- Rotating outlet of a pool cleaner: it takes the hose and is turned to steer.
- Datum: its inner end face; distances toward the hose.
- Hose: a 32 mm push-on cuff that needs 38 mm of length.
- Ring gear: bore 33.9 mm, lying from 1.9 to 5.65 mm, with twelve 45° V-notches 0.58 mm deep. It must drive the port but slip at about 0.3 N m, either way.
- Bush: from 5.85 to 28.85 mm, bore 33.9 mm narrowing to 33.4 mm. The housing ends at 31.3 mm with a 34.2 mm opening.
- Liner: a sleeve 27.9 mm outside and 24 mm long is pressed into the inner end and seals the bore there. Its flange, 35.8 mm across and 1.2 mm thick, covers the end face and runs on a thrust washer, which takes the inward push of the suction.
- Loads: 30 N pull along the hose, passed to the ring gear; 0.3 bar of suction inside.
- Chlorine, sun, no grease; 30,000 a year.

Since the port must run in a wet bush and also contain the spring of its own slip coupling, acetal suits it: it slides, and it springs back. It must be a UV-stabilised, chlorine-resistant grade, as sun and chlorine make plain acetal chalk and crack.

Two fingers, 12 mm wide and 1.5 mm thick, are freed by slits about 20 mm long from the inner end. Each carries a V-tooth 0.65 mm high, which must sink 0.5 mm to leave its notch. A flat beam 1.8 mm thick and 17 mm long would then press with about 5 N, but a finger is curved like the journal and at that thickness about 1.55 times as stiff: it would press with about 8 N. With 45° flanks and a friction of 0.25, two of them would slip near 0.45 N m, half as much again as the 0.3 N m asked for. So the fingers are thinned from inside to 1.5 mm; they press with about 5 N and slip near 0.3 N m. The liner closes the slits.

A flange 35.8 mm across pulls on the ring gear; 30 N on its unslit part is about 0.4 MPa.

The hose cone is 30 mm at the tip, 32.1 mm after 10 mm and 32.7 mm after 38 mm, so the cuff starts easily and ends up stretched. Journal and bore both narrow toward the hose, so core and cavity draw straight.

The part in OpenSCAD (millimetres):

```openscad
// Hose port. Thrust flange, detent fingers, journal and hose cone. The origin lies on the axis,
// 7.55 mm short of the inner end face, and Z runs toward the hose.

$fn = 96;
eps = 0.01;

DRAFT = 0.6;  // degrees, on the deep faces of the mouldings
PIPE_END = 165.3;
PORT_R = 16.8;
PORT_BORE = 13.9;
PORT_BACK = 173.2;
PORT_TIP = 253;
BUSH_R = 18.4;
BUSH_L = 23;
LINER_T = 1.2;
// slip detent: two fingers of the port spring from the ring gear's notches when overloaded
FINGER_W = 12;
FINGER_T = 1.5;
FINGER_L = 19;
FINGER_SLIT = 1.6;
DETENT_H = 0.65;
DETENT_L = 2.2;
DETENT_RAMP = 45;
// cone for a 32 mm (1 1/4 in) pool hose cuff, which it stretches by 0.1 to 0.7
CUFF_D = 32;
CUFF_GRIP = 0.7;
CUFF_L = 38;
CUFF_TIP = 30;
CUFF_LEAD = 10;
OUTPUT_X = 160;

BUSH_X = PORT_BACK + 0.2;
COLLAR_END = BUSH_X + BUSH_L + 2.4;
PORT_FACE = PIPE_END + 1.05 + LINER_T - OUTPUT_X;  // height of the inner end face
RING_BACK = PORT_BACK - OUTPUT_X;  // height of the ring gear's end toward the hose

face = PORT_FACE;
out = COLLAR_END - OUTPUT_X;
tip = PORT_TIP - OUTPUT_X;
seat = face + 1.7;
root = face + FINGER_L;
cuff = (CUFF_D + CUFF_GRIP) / 2;

// What a face of that length leans by its draft.
function taper(length) = abs(length) * tan(DRAFT);

function xy(p) = [p[0], p[1]];
function unit(v) = v / norm(v);

// The arc that rounds corner p between its neighbours a and b.
function arc(a, p, b, r, steps = 16) =
    let (u = unit(a - p), v = unit(b - p),
         half = acos(u * v) / 2,
         c = p + unit(u + v) * r / sin(half),
         start = p + u * r / tan(half) - c,
         from = atan2(start[1], start[0]),
         sweep = -sign(cross(u, v)) * (180 - 2 * half))
    [for (i = [0:steps]) c + r * [cos(from + sweep * i / steps), sin(from + sweep * i / steps)]];

// An outline through corners [x, y], or [x, y, radius] where they are rounded.
module outline(points) {
    n = len(points);
    polygon([for (i = [0:n - 1])
        each len(points[i]) > 2
            ? arc(xy(points[(i + n - 1) % n]), xy(points[i]), xy(points[(i + 1) % n]), points[i][2])
            : [points[i]]]);
}

// A V-shaped tooth on the port's journal.
module detent(height, z0, z1) {
    half = (height + 0.4) / tan(DETENT_RAMP);
    translate([0, 0, z0])
        linear_extrude(z1 - z0)
            polygon([[PORT_R + height, 0], [PORT_R - 0.4, half], [PORT_R - 0.4, -half]]);
}

// Four round-ended slits, which free the two fingers.
module finger_slits() {
    half = FINGER_SLIT / 2;
    end = face + FINGER_L + half;
    wide = half + taper(FINGER_L);
    for (side = [1, -1])
        translate([-BUSH_R, side * (FINGER_W / 2 + half), 0])
            rotate([90, 0, 90])
                linear_extrude(2 * BUSH_R)
                    outline([[-wide, face], [-wide, face - eps], [wide, face - eps], [wide, face],
                             [half, end, 0.9 * half], [-half, end, 0.9 * half]]);
}

// Drafted pocket behind the fingers, which thins them to FINGER_T.
module relief() {
    r = PORT_R - taper(root - RING_BACK) - FINGER_T;
    w = (FINGER_W + FINGER_SLIT) / 2;
    s = taper(FINGER_L + eps);
    intersection() {
        translate([0, 0, face - eps])
            cylinder(h = FINGER_L + eps, r1 = r + s, r2 = r);
        rotate([90, 0, 90])
            linear_extrude(2 * BUSH_R, center = true)
                polygon([[-w - s, face - eps], [w + s, face - eps], [w, root], [-w, root]]);
    }
}

module port() {
    difference() {
        union() {
            rotate_extrude()
                outline([
                    [PORT_BORE, face],
                    [PORT_R + 1.1, face],
                    [PORT_R + 1.1, seat],
                    [PORT_R + taper(RING_BACK - seat), seat],
                    [PORT_R - taper(out - RING_BACK), out],
                    [cuff, tip - CUFF_L],
                    [cuff - taper(CUFF_L - CUFF_LEAD), tip - CUFF_LEAD, 20],
                    [CUFF_TIP / 2, tip, 1],
                    [PORT_BORE - taper(tip - face), tip]
                ]);
            for (a = [0, 180])
                rotate([0, 0, a])
                    detent(DETENT_H, face + 1, seat + DETENT_L);
        }
        relief();
        finger_slits();
    }
}

port();
```
